Two shin links of a walking robot end at its ankle, and this part joins them on the side away from the motor. Datum: the ankle's pitch axis, y back, z up; outward is away from the servo. Sizes in mm.

- Servo idler face at (0, 0): pilot 10 in diameter and 1 high; M2.5 threads on a circle of 22, used at 45 degrees to y.
- The links' inner faces are 3 outward of that face.
- Ball bearings in the links, 6 x 15 x 5, at (0, 0) and (28, 0). Their inner rings start 3.2 outward of the idler face; each is kept by a cap with an M3 screw.
- A bridge from the motor's side ends flush with the idler face, with M2.5 threads at (23.6, 7.2) and (21.2, 12.7).
- Estimated load: up to 420 N across each bearing.
- Ten a year, indoors.

Only 3 mm lies between idler and links, so the body is a plate of 2.5 mm and the links pass with 0.5 mm to spare. All six screws are countersunk, as no head would fit there.

The bearings sit on studs milled in one piece with the plate from 6061, since pressed pins would have little hold in 2.5 mm. Each stud is 5.98 mm in diameter, a slip fit. An 8 mm shoulder carries the inner ring alone, and the stud ends 0.2 mm short of the ring, so that the cap clamps it.

The outline wraps a 30 mm disc on the idler, a 14 mm end round the rear stud and a small lug for the bridge. Even if all the bending at the rear stud crossed the 11 mm beside its thread, it would give 420 x 4.45 / (11 x 2.5² / 6) = 163 MPa, under the yield of about 275 MPa.

A recess on the back clears the idler's pilot, so the part is milled from both sides.

CAD program (OpenSCAD, mm):

```openscad
// Idle ankle coupler.
//
// x points back, y down (the brief's z, reversed) and z outward. The origin is on the pitch axis in the servo's middle,
// which is also the leg's; the idler face lies at z = 23.5.

$fn = 96;
eps = 0.01;

M25 = 2.5;
M3 = 3;
CLEAR_M25 = 2.7;
SINK = 2.24;  // a countersunk head, in thread diameters
ROOM = 0.2;  // on the pilot's diameter, and from a stud's end to the end of its bearing ring
LEAD_IN = 0.3;
LARGE_FACE = 23.5;
LARGE_BOSS = 10;
LARGE_CIRCLE = 22;
BOSS_H = 1;
SPACER = 3;
DIAGONALS = [45, 135, 225, 315];
SHORT_SIDE = 28;
LINK_T = 4;
LINK_X = LARGE_FACE + SPACER;  // inner face of a link, from the leg's middle
BLOCK_X = LINK_X - 0.5;
BEARING_BORE = 6;
BEARING_WIDTH = 5;
BEARING_FLANGE_T = 1.2;
BEARING_X = LINK_X + LINK_T + BEARING_FLANGE_T - BEARING_WIDTH;
STUD = BEARING_BORE - 0.02;
STUD_SHOULDER = 8;
STUD_END = BEARING_X + BEARING_WIDTH - ROOM;
COUPLER_RING = 30;
COUPLER_END = 14;
COUPLER_LUG = 9;
BRIDGE_R = 24.5;
BRIDGE_ANGLE = 24;
BRIDGE_PITCH = 6;

STUDS = [[0, 0], [SHORT_SIDE, 0]];
BRIDGE_HOLES = [for (side = [-1, 1])
    BRIDGE_R * [cos(BRIDGE_ANGLE), sin(BRIDGE_ANGLE)]
    + side * BRIDGE_PITCH / 2 * [-sin(BRIDGE_ANGLE), cos(BRIDGE_ANGLE)]];

// Places on a horn's bolt circle.
function ring(circle, angles) = [for (a = angles) circle / 2 * [cos(a), sin(a)]];

module at(points) {
    for (p = points) translate(p) children();
}

// A clearance hole through the plate, with a 90 degree sink in its outer face.
module countersunk(size, clear) {
    head = SINK * size / 2;
    depth = head - clear / 2;
    translate([0, 0, LARGE_FACE - eps])
        cylinder(d = clear, h = BLOCK_X - LARGE_FACE + 2 * eps);
    translate([0, 0, BLOCK_X - depth])
        cylinder(r1 = clear / 2, r2 = head + eps, h = depth + eps);
}

// Bearing stud with its shoulder.
module stud(foot) {
    rotate_extrude()
        polygon([[0, foot], [STUD_SHOULDER / 2, foot], [STUD_SHOULDER / 2, BEARING_X], [STUD / 2, BEARING_X],
                 [STUD / 2, STUD_END - LEAD_IN], [STUD / 2 - LEAD_IN, STUD_END], [0, STUD_END]]);
}

// The outline round the horn's ring, the short side's end and the bridge's lug.
module outline() {
    hull() {
        circle(d = COUPLER_RING);
        translate([SHORT_SIDE, 0]) circle(d = COUPLER_END);
        translate(BRIDGE_HOLES[1]) circle(d = COUPLER_LUG);
    }
}

// The motor side's coupler; its lug takes the bridge. Mirrored below, it is this part, which is screwed to the idler.
module ankle_coupler() {
    difference() {
        union() {
            translate([0, 0, LARGE_FACE])
                linear_extrude(BLOCK_X - LARGE_FACE) outline();
            at(STUDS) stud(BLOCK_X - eps);
        }
        // studs are tapped through
        at(STUDS)
            translate([0, 0, LARGE_FACE - eps])
                cylinder(d = M3, h = STUD_END - LARGE_FACE + 2 * eps);
        // pilot for the boss
        translate([0, 0, LARGE_FACE - eps])
            cylinder(d = LARGE_BOSS + ROOM, h = BOSS_H + ROOM / 2 + eps);
        at(concat(ring(LARGE_CIRCLE, DIAGONALS), BRIDGE_HOLES))
            countersunk(M25, CLEAR_M25);
    }
}

mirror([0, 1, 0]) ankle_coupler();
```
